A filament printer cools fresh plastic with a thin jet of air. The air comes down a brass tube, and this piece forms the jet at the tube's end.

- Tube: 5 mm outside, 4 mm bore, cut square.
- The supply is a small 3 W diaphragm pump, so the flow is low and must be speeded up.
- Room: at most 10 mm beyond the tube's end, and no wider than 6 mm.
- A heater at 250 °C passes about 4 mm from the mouth. The joint must stay tight and must not loosen with vibration.
- Needed: 100 a year.

Heat so close by rules out plastic and glue. Free-cutting brass turns cleanly and can be soldered to the brass tube, so the tip is turned from C360 bar.

A spigot 3.95 mm across and 3 long enters the 4 mm bore, leaving 0.025 mm a side for solder. A collar of 5 mm, flush with the tube, stops it at the end face.

From there the outside tapers to 2.5 mm at the mouth, 8 mm beyond the tube, which keeps the piece slim beside the heater. A straight 1.5 mm bore runs through. Its area is (4 / 1.5)² = 7 times smaller than the tube's, so the air leaves about seven times faster. The wall at the mouth is 0.5 mm.

CAD program (CadQuery, mm):

```python
"""Air tip."""

import cadquery as cq

AIR_TUBE_D = 5
AIR_TUBE_WALL = 0.5
AIR_TIP_D, AIR_TIP_L, AIR_TIP_SPIGOT, AIR_TIP_BORE = 2.5, 8, 3, 1.5


def turned(profile):
    """Revolves (radius, z) points about z."""
    return cq.Workplane("XZ").polyline(profile).close().revolve(360, (0, 0), (0, 1))


def air_tip_profile():
    """From the mouth to the spigot's end; the tube's end lies on z = 0."""
    spigot = AIR_TUBE_D / 2 - AIR_TUBE_WALL - 0.025
    return [(AIR_TIP_D / 2, AIR_TIP_L), (AIR_TUBE_D / 2, 1), (AIR_TUBE_D / 2, 0), (spigot, 0), (spigot, 0.3 - AIR_TIP_SPIGOT), (spigot - 0.3, -AIR_TIP_SPIGOT)]


result = turned([(AIR_TIP_BORE / 2, AIR_TIP_L), *air_tip_profile(), (AIR_TIP_BORE / 2, -AIR_TIP_SPIGOT)])
```
